The lid covers the whole top of a round robot vacuum cleaner, and the owner lifts it off to reach the dust bin. Datum: the robot's centre, X forward, Z up from the floor.
- It lies in a round recess of radius 135.1, on a deck at Z 65. The rim around it is 70 high.
- Deck magnets, 4 x 2, have their faces at Z 63.4, in sockets 7.8 across at (55, 0) and (-88, ±62). Matching magnets go in the lid.
- A 6 x 3 magnet at (110, 0) works a sensor; its socket is 9.8 across.
- A button 19.4 across, top at Z 69.3, comes through at (86.5, 0). A keyhole-shaped inlay 1.2 thick surrounds it: a ring 24.5 across, a tail 15 wide to X 44.5, and a gate stub at X 70.
- The bin's lugs reach Z 66.5 at (-16, ±39), and the lid holds them down.
- A finger scoop in the deck spans X -133.5 to -120, Y ±17. Lifting takes 5 N there.
- It is the visible face. 100,000 a year.

This is the face the customer sees, so I mould it in ABS against a polished cavity and gate it on the lower edge, which rests out of sight on the deck.

The plate is 2.2 mm thick with its underside at Z 66.6, 0.1 above the bin's lugs. Its edge turns down to the deck. That sets the height all round and stiffens a disc 269 mm across. The radius of 134.6 leaves a 0.5 mm gap.

Hollow bosses reach down into the deck's sockets. They carry the magnets to within 0.2 mm of their partners and keep the lid from turning. Their walls are 1.3 mm thick at the root. That is 59% of the plate, where about 60% is the limit under a visible face. Bores that fit the magnets closely, 4.15 and 6.15 mm, would leave 1.48 mm, or 67%, and the two rear catch bosses and the sensor's would show as sink marks in the polished top; the front catch is hidden by the inlay. So I bore them 4.5 and 6.5 mm, and glue fills the 0.25 mm round each magnet. I thin the walls from the inside, because slimmer bosses would let the lid shift in the sockets until it touched the rim and the button. The catches' bore runs right up to the plate: a narrower core above the magnet, 3 mm across, would leave 2.05 mm at the root, or 93%. Three ribs in the bore, 0.8 mm wide and 1 mm high, stop the magnet instead, and stand clear of the wall so as not to thicken it.

At the rear I cut the edge back to X -129.5 over the scoop and raise a grip to Z 70, hollow underneath, so a fingertip finds the place. The inlay lies in a recess 1 mm deep, with a 3 mm hole for its gate stub.

The model, in build123d:

```python
"""Lid."""

import math
from build123d import *

DRAFT = 0.6
LEAD_IN = 0.3  # chamfer at the mouth of a seat
HEIGHT = 70
FLARE = 3  # the angle that lean() takes unless told another
DECK_Z = 65
LID_R, LID_Z, LID_T, LID_CROWN_R = 134.6, 68.8, 2.2, 127
GRIP_X, GRIP_Y, GRIP_EDGE_X = (-131, -116.5), (20.5, 13), -129.5  # raised finger grip: rear and front, half widths, cut-back edge
BUTTON_X = 86.5
BUTTON_D = 19.4
INLAY_RING_D, INLAY_TAIL_W, INLAY_TAIL_X = 24.5, 15, 52
INLAY_SUNK = 1
INLAY_GATE_X = 70
MAGNET_D, MAGNET_T, MAGNET_WALL, MAGNET_ROOM = 6, 3, 1.5, 0.5  # the room takes the glue, and leaves the bosses' walls 1.3 thick at the root
CATCHES, CATCH_MAGNET_D, CATCH_MAGNET_T = [(55, 0), (-88, 62), (-88, -62)], 4, 2  # pairs of magnets hold the lid, with 5 N at the grip
LID_SENSOR = (110, 0)  # a larger magnet lies over a Hall switch
CUT = Mode.SUBTRACT


def lean(height, angle=FLARE):
    """How far a wall at that draft moves over a height."""
    return height * math.tan(math.radians(angle))


def oblong(x0, x1, y0, y1, r=0.5):
    with BuildSketch() as outline:
        with Locations(((x0 + x1) / 2, (y0 + y1) / 2)):
            RectangleRounded(abs(x1 - x0), abs(y1 - y0), r)
    return outline.sketch


def shape(points, r=0, grow=0):
    """A polygon with round corners, grown or shrunk all round."""
    turning = sum(a[0] * b[1] - a[1] * b[0] for a, b in zip(points, points[1:] + points[:1]))
    with BuildSketch() as outline:
        Polygon(*(points if turning > 0 else points[::-1]), align=None)
        if grow:
            offset(amount=grow, kind=Kind.INTERSECTION)
        if r:
            fillet(outline.vertices(), r)
    return outline.sketch


def pull(outline, z0, z1, draft=DRAFT, mode=Mode.ADD):
    """Extrudes an outline from z0 to z1; it narrows on the way by the draft."""
    return extrude(Pos(0, 0, z0) * outline, z1 - z0, taper=draft, mode=mode)


def turned(profile, places=((0, 0),), arc=360, start=0, mode=Mode.ADD):
    """Revolves a profile of (radius, z) about an upright axis at each place."""
    with BuildSketch(Plane.XZ.rotated((0, 0, start))) as section:
        Polygon(*profile, align=None)
    body = revolve(section.sketch, Axis.Z, arc, mode=Mode.PRIVATE)
    with Locations(*places):
        add(body, mode=mode)


def posts(places, d, z0, z1, draft=DRAFT, mode=Mode.ADD):
    """Round bosses, or cored holes, d across at z0 and narrowing toward z1."""
    turned([(0, z0), (d / 2, z0), (d / 2 - lean(abs(z1 - z0), draft), z1), (0, z1)], places, mode=mode)


def holes(places, d, z0, z1, lead=0):
    """Plain holes from z0 to z1, with a lead-in at z0."""
    mouth = [(d / 2 + lead, z0), (d / 2, z0 + math.copysign(lead, z1 - z0))] if lead else [(d / 2, z0)]
    turned([(0, z0), *mouth, (d / 2, z1), (0, z1)], places, mode=CUT)


MAGNET_Z = LID_Z - LID_T - MAGNET_T  # the faces of the lid's bosses and magnets
LID_BOSSES = [(CATCHES, CATCH_MAGNET_D + 2 * MAGNET_WALL), ([LID_SENSOR], MAGNET_D + 2 * MAGNET_WALL)]


def inlay_plan(grow=0):
    with BuildSketch() as outline:
        Circle(INLAY_RING_D / 2 + grow)
        with Locations(((INLAY_TAIL_X - BUTTON_X) / 2, 0)):
            SlotCenterToCenter(BUTTON_X - INLAY_TAIL_X, INLAY_TAIL_W + 2 * grow)
    return outline.sketch


def grip_plan(grow=0):
    with BuildSketch() as outline:
        add(shape([(GRIP_X[0] - 3, -GRIP_Y[0] - 1.5), (GRIP_X[1], -GRIP_Y[1]), (GRIP_X[1], GRIP_Y[1]), (GRIP_X[0] - 3, GRIP_Y[0] + 1.5)], grow=grow))
        fillet(outline.vertices().group_by(Axis.X)[-1], 8 + grow)
        Circle(LID_R - 2.2 + grow / 10, mode=Mode.INTERSECT)
    return outline.sketch


def grip_notch(mode):
    pull(oblong(-LID_R - 4, GRIP_EDGE_X, -GRIP_Y[0], GRIP_Y[0], 1), HEIGHT + 1, DECK_Z - 1, 1, mode)


under = LID_Z - LID_T
with BuildPart() as lid:
    with BuildSketch(Plane.XZ):  # flat top, crowned toward a turned-down edge
        with BuildLine():
            top = Line((0, LID_Z), (LID_CROWN_R, LID_Z))
            crown = TangentArc(top @ 1, (LID_R - 1, LID_Z - 0.7), tangent=(1, 0))
            edge = TangentArc(crown @ 1, (LID_R - 0.05, LID_Z - 1.8), tangent=crown % 1)
            Polyline(edge @ 1, (LID_R, DECK_Z), (LID_R - 1.7, DECK_Z), (LID_R - 1.8, under - 0.4), (LID_CROWN_R, under), (0, under), (0, LID_Z))
        make_face()
    revolve(axis=Axis.Z)
    pull(grip_plan(0.5), LID_Z - 0.8, HEIGHT, 30)
    pull(grip_plan(-1.6), under - 1, HEIGHT - LID_T, 20, CUT)
    grip_notch(CUT)
    pull(Pos(BUTTON_X, 0) * inlay_plan(0.1), LID_Z, LID_Z - INLAY_SUNK, 0, CUT)
    holes([(BUTTON_X, 0)], BUTTON_D + 1, LID_Z, under)
    holes([(INLAY_GATE_X, 0)], 3, LID_Z, under)  # takes the inlay's gate
    for places, d in LID_BOSSES:
        posts(places, d + 0.1, under, MAGNET_Z, 1)
    holes([LID_SENSOR], MAGNET_D + MAGNET_ROOM, MAGNET_Z, under, LEAD_IN)
    holes(CATCHES, CATCH_MAGNET_D + MAGNET_ROOM, MAGNET_Z, under, LEAD_IN)
    for place in CATCHES:  # three ribs stop the magnet, clear of the boss's wall
        for turn in (0, 120, 240):
            pull(Pos(*place) * Rot(0, 0, turn) * oblong(-0.4, 1.5, -0.4, 0.4, 0.3), under, MAGNET_Z + CATCH_MAGNET_T)

result = lid.part
```
